- Top plate of a robot's column. The column hangs from a steel flange that lies on this plate, so about 25 kN passes through it.
- Datum: column axis, plate's underside.
- Below: two rail posts, end faces x ±385 to ±436, y ±140; four pillars of 60 x 40 mm centred at x ±252, y ±381.
- A bellows flange of 564 mm diameter hangs from the flange above and sits within this plate.
- Two lift screws at (-225, -270) and (225, 270) end here in 25 mm journals. They need radial support only, since their feet take the thrust and they grow with heat.
- Under the plate at each screw: a 130 mm brake, 60 N m, four screws on a 116 mm circle.
- Four buffers at x ±304, y ±100 stop the rising carriage from its full speed of 0.34 m/s within 11 mm.
- Covers stand at x ±436 and y ±401, with corners cut by 68 mm.
- Clean air. 12 a year.

The plate joins posts to flange and steadies two screw heads, so flat faces and true positions matter more than strength. I cut it from S235 plate by plasma and face both sides to 25.4 mm.

The 572 mm bore clears the bellows flange by 4 mm all round. Fourteen M10 screws on a 660 mm circle hold the flange, about 2 kN each. The screw brakes take the other two places of that pattern.

Each screw head gets a 52 mm seat for a 6205 bearing, 21.3 mm deep from above. The bearing can slide in it as the screw grows. Screws into posts and pillars are counterbored, because the flange lies flat on top. Two dowels locate the post on +x only; the other post can then settle to the carriage. Two more dowels locate the flange. The brakes hang on M6 threads from below: 60 N m on a 58 mm radius is 260 N a screw. Paint protects it.

CAD program (build123d, mm):

```python
"""Crown plate."""

import math
from build123d import *

PITCH = {3: 0.5, 4: 0.7, 5: 0.8, 6: 1, 8: 1.25, 10: 1.5, 12: 1.75, 16: 2, 24: 3}
CORE = {3: 2.5, 4: 3.3, 5: 4.2, 6: 5, 8: 6.8, 10: 8.5, 12: 10.2, 16: 14, 24: 21}
CLEAR = {3: 3.4, 4: 4.5, 5: 5.5, 6: 6.6, 8: 9, 10: 11, 12: 13.5, 16: 17.5}
COUNTERBORE = {4: 8, 5: 10, 6: 11, 8: 15, 10: 18, 12: 20, 16: 26}
DOWEL_PRESS = 9.98
DOWEL_SLIP = 10.02


def pm(*sizes):
    """Each size on both sides of the middle."""
    return sorted({s * k for s in sizes for k in (-1, 1)})


def grid(xs, ys):
    return [(x, y) for x in xs for y in ys]


def ring(radius, count, first=0, about=(0, 0)):
    turns = [math.radians(first + 360 * k / count) for k in range(count)]
    return [(about[0] + radius * math.cos(a), about[1] + radius * math.sin(a)) for a in turns]


FLANGE_TOP, FLANGE_T = 1190, 32  # both faces seal: they are milled and ground, flat within 0.05, Ra 0.8
FLANGE_Z = FLANGE_TOP - FLANGE_T
FRAME_X, FRAME_Y, FRAME_CUT = 436, 401, 68
PLATE_T = 25.4  # base and crown plates
CROWN_BORE = 572
CROWN_HOLES, CROWN_DOWELS = [p for k, p in enumerate(ring(330, 16, 11.25)) if k % 8 != 2], grid([0], pm(370))  # the screw brakes take two places
POST_MID = 411
POST_HOLES, POST_DOWELS = grid([POST_MID], pm(62, 100)), grid([POST_MID], pm(22))
PILLAR_X = 252
PILLAR_T = 40
PILLAR_PITCH = 30
PILLAR_Y = FRAME_Y - PILLAR_T / 2
PILLARS = grid(pm(PILLAR_X), pm(PILLAR_Y))
PILLAR_HOLES = [(x + dx, y) for x, y in PILLARS for dx in pm(PILLAR_PITCH / 2)]
BUFFER_AT = grid(pm(304), pm(100))
SCREW_AT = [(-225, -270), (225, 270)]
HEAD_BEARING_Z = 1137
HEAD_SEAT_D = 52
BRAKE_HOLES = ring(58, 4)
UP = (0, 0, 1)
DOWN = (0, 0, -1)
CUT = Mode.SUBTRACT


def outline(points, plane=Plane.XY):
    """A face through corners (u, v) or (u, v, radius)."""
    if sum(a[0] * b[1] - b[0] * a[1] for a, b in zip(points, points[1:] + points[:1])) < 0:
        points = points[::-1]
    corners = []
    for before, here, after in zip(points[-1:] + points[:-1], points, points[1:] + points[:1]):
        p, radius = Vector(here[:2]), here[2] if len(here) > 2 else 0
        a, b = (Vector(before[:2]) - p).normalized(), (Vector(after[:2]) - p).normalized()
        half = math.radians(a.get_angle(b)) / 2
        back = radius / math.tan(half)
        corners.append((p + a * back, p + (a + b).normalized() * (radius / math.sin(half) - radius), p + b * back) if radius else (p,))
    edges = []
    for corner, following in zip(corners, corners[1:] + corners[:1]):
        if len(corner) == 3:
            edges.append(Edge.make_three_point_arc(*corner))
        if (following[0] - corner[-1]).length > 1e-6:
            edges.append(Edge.make_line(corner[-1], following[0]))
    return Face(Wire(edges)).moved(Location(plane))


def octagon(x, y, cut_x, cut_y, radius=0):
    half = [(x, cut_y - y), (x, y - cut_y), (x - cut_x, y), (cut_x - x, y)]
    return [(k * u, k * v, radius) for k in (1, -1) for u, v in half]


def moved(points, by):
    return [(u + by[0], v + by[1]) for u, v in points]


def opposite(points):
    """The points, and the same half a turn round."""
    return points + [(-u, -v) for u, v in points]


def mouths(points, out):
    return [Location(Plane(origin=p, z_dir=out)) for p in points]


def top(points, z):
    return mouths([(x, y, z) for x, y in points], UP)


def under(points, z):
    return mouths([(x, y, z) for x, y in points], DOWN)


def bore(places, steps):
    """Cuts a hole of steps (radius, depth) at each mouth."""
    points = [(0, 0)] + [(r, -depth) for r, depth in steps] + ([(0, -steps[-1][1])] if steps[-1][0] else [])
    tool = Solid.revolve(outline(points, Plane.XZ), 360, Axis.Z)
    with Locations(*places):
        add(tool, mode=CUT)


def through(places, d, depth, chamfer=0):
    bore(places, ([(d / 2 + chamfer, 0), (d / 2, chamfer)] if chamfer else [(d / 2, 0)]) + [(d / 2, depth)])


def blind(places, d, depth, pilot, deeper):
    bore(places, [(d / 2, 0), (d / 2, depth), (pilot / 2, depth), (pilot / 2, depth + deeper), (0, depth + deeper + 0.3 * pilot)])


def tapped(places, d, depth):
    blind(places, d, depth, CORE[d], 3 * PITCH[d])


def counterbored(places, d, depth, sink):
    bore(places, [(COUNTERBORE[d] / 2, 0), (COUNTERBORE[d] / 2, sink), (CLEAR[d] / 2, sink), (CLEAR[d] / 2, depth)])


ORIGIN = [(0, 0)]
BRAKE_BOLTS = [p for at in SCREW_AT for p in moved(BRAKE_HOLES, at)]

with BuildPart() as part:
    extrude(outline(octagon(FRAME_X, FRAME_Y, FRAME_CUT + 1, FRAME_CUT + 1)), PLATE_T)
    through(top(ORIGIN, PLATE_T), CROWN_BORE, PLATE_T)
    through(top(SCREW_AT, PLATE_T), HEAD_SEAT_D, FLANGE_Z - HEAD_BEARING_Z + 0.3, 1)  # 6205, free to float
    through(top(SCREW_AT, PLATE_T), HEAD_SEAT_D - 6, PLATE_T)
    counterbored(top(opposite(POST_HOLES), PLATE_T), 12, PLATE_T, 13)
    counterbored(top(PILLAR_HOLES, PLATE_T), 10, PLATE_T, 11)
    through(top(POST_DOWELS, PLATE_T), DOWEL_SLIP, PLATE_T)
    through(top(CROWN_DOWELS, PLATE_T), DOWEL_PRESS, PLATE_T)  # the flange is reamed through them
    through(top(CROWN_HOLES, PLATE_T), CLEAR[10], PLATE_T)
    through(top(BUFFER_AT, PLATE_T), 8, PLATE_T)
    tapped(under(BRAKE_BOLTS, 0), 6, 15)

result = part.part
```
